- Holds short cut strips of component tape so that a vacuum nozzle can pick from them.
- Tapes follow EIA-481: five strips of 8 mm, three of 12, two of 16, and one each of 24, 32 and 44 mm. Pockets are up to 8 mm deep. Sprocket holes are 1.5 mm across, 1.75 mm from one edge.
- Every strip's face must lie at the same height, 10 to 12 mm above the table, close to that of the circuit board.
- The table has 3.2 mm holes for M3 screws, in rows 15 mm apart with a 30 mm pitch, alternate rows shifted by 15 mm.
- Room: 300 mm wide, 150 mm deep and 16 mm high, since parts hanging from a nozzle pass just above.
- Strips are changed by hand, many times a day, and must not creep while parts are picked.
- Yearly need: 100.

All thirteen lanes go in one PETG block, 245.5 x 120 mm and 12.5 mm high, so they stay level and need only four screws. Each strip rests on two ledges 10 mm above the table; over a 2 mm floor that leaves 8 mm for the pockets. The ledge on the sprocket side is 2.8 mm wide. The other is only 0.7 mm in the 8 mm lanes and 0.8 mm in the 12, 16 and 24 mm lanes, since the largest pockets that EIA-481 allows there come within 0.6 to 0.7 mm of the tape's edge. They would strike a ledge of 1.2 mm in the 8 mm lanes, or 1.5 mm in the others, by 0.4 to 0.65 mm, and the strip couldn't lie flat. In the 32 and 44 mm lanes, whose pockets stay further in, this ledge is 1.5 mm.

The groove is 0.4 mm wider than the tape and 1 mm high. Lips reach 1.2 mm in from each side and hold the strip down; in the 8 to 24 mm lanes the lip opposite the sprocket holes ends level with its ledge, so that it doesn't overhang the pockets. Even when the strip lies against the sprocket side's wall, that lip still covers its edge by 0.3 mm or more. The lips' undersides slope at about 40° or steeper, so the bank prints upright without supports.

To stop creep, each lane has a 1.4 mm pin for a sprocket hole. The lips end 20 mm before the rear, where the strip can be lifted onto the pin. The screws are countersunk into the floor, which keeps their heads out of the pockets' way. The three widest lanes have slotted floors.

The part in CadQuery (millimetres):

```python
"""Strip feeders. One lane for each tape; a strip slides in under the walls' lips, and its end is lifted onto the pin."""

import cadquery as cq

GRID = 15
WORK_H = 10
TAPES, TAPE_WALL, BANK_X, BANK_Y, BANK_LENGTH = (8, 8, 8, 8, 12, 12, 12, 16, 8, 16, 24, 32, 44), 2.5, -123, 41, 120
BANK_SCREWS = [(x, y) for x in (-45, 105) for y in (-5, 85)]
BANK_FLOOR, TAPE_GROOVE, BANK_H, TAPE_PLAY, TAPE_LIP = 2, (WORK_H, WORK_H + 1), 12.5, 0.4, 1.2  # EIA-481 tape, with pockets to 8 deep
BANK_SLOTS = {24: [(2, 7, 8, 4)], 32: [(2, 7, 10, 4)], 44: [(-8, 7, 16, 8), (10, 5, 14, 8)]}  # in the wide lanes' floors: x from the middle, count, length, width
SPROCKET_LEDGE, SPROCKET_IN, SPROCKET_PIN, PIN_ROOM = 2.8, 1.75, 1.4, 20  # a pin in each lane takes the strip's last sprocket hole
CLEAR = {2.2: 2.4, 2.5: 2.9, 2.9: 3.2, 3: 3.4, 5: 5.5}
SUNK_HEAD = (6.72, 1.86)  # ISO 10642 M3


def bank_walls():
    return [BANK_X + sum(TAPES[:k]) + k * TAPE_WALL for k in range(len(TAPES) + 1)]


def tape_lanes():
    """Each lane's tape, the roots of its two grooves, and the edges of its two ledges; the sprocket holes lie to the right.
    The left ledge stops short of the widest pockets in EIA-481, which come close to the edge of 8 to 24 tape."""
    root = (TAPE_WALL - TAPE_PLAY) / 2
    return [(tape, (a + root, b - root), (a + root + (0.7 if tape == 8 else 0.8 if tape <= 24 else 1.5), b - root - SPROCKET_LEDGE)) for tape, a, b in zip(TAPES, bank_walls(), bank_walls()[1:])]


walls, end, (ledge, roof) = bank_walls(), BANK_LENGTH / 2, TAPE_GROOVE
bank = cq.Workplane("XY", origin=(walls[0] - TAPE_WALL, 0, 0)).box(
    walls[-1] - walls[0] + 2 * TAPE_WALL, BANK_LENGTH, BANK_H, centered=(False, True, False)
)

for tape, roots, edges in tape_lanes():
    left, right = (
        [(edge, BANK_FLOOR), (edge, ledge), (root, ledge), (root, roof), (root + lip, roof + 1), (root + lip, BANK_H)]
        for root, edge, lip in zip(roots, edges, (min(TAPE_LIP, edges[0] - roots[0]), -TAPE_LIP))
    )  # the left lip never overhangs a pocket
    lane = cq.Workplane("XZ").polyline(right + left[::-1]).close().extrude(end, both=True)
    pin_room = cq.Workplane("XY", origin=(roots[0], end - PIN_ROOM, ledge)).box(
        roots[1] - roots[0], PIN_ROOM, BANK_H - ledge, centered=False
    )
    pin = (
        cq.Workplane("XY", origin=(roots[1] - TAPE_PLAY / 2 - SPROCKET_IN, end - 4, ledge))
        .circle(SPROCKET_PIN / 2)
        .extrude(2)
    )
    bank = bank.cut(lane).cut(pin_room).union(pin)

for tape, _, edges in tape_lanes():
    middle = sum(edges) / 2
    bank = bank.cut(cq.Workplane("XY").center(middle, -end).ellipse(tape / 2 - 2.2, 2.5).extrude(BANK_FLOOR))
    for x, count, length, width in BANK_SLOTS.get(tape, ()):
        bank = bank.cut(
            cq.Workplane("XY")
            .center(middle + x, 0)
            .rarray(1, GRID, 1, count)
            .slot2D(length, width)
            .extrude(BANK_FLOOR)
        )

bank = (
    bank.copyWorkplane(cq.Workplane("XY", origin=(0, 0, BANK_FLOOR)))
    .pushPoints([(x, y - BANK_Y) for x, y in BANK_SCREWS])
    .cskHole(CLEAR[3], SUNK_HEAD[0], 90)
)

result = bank
```
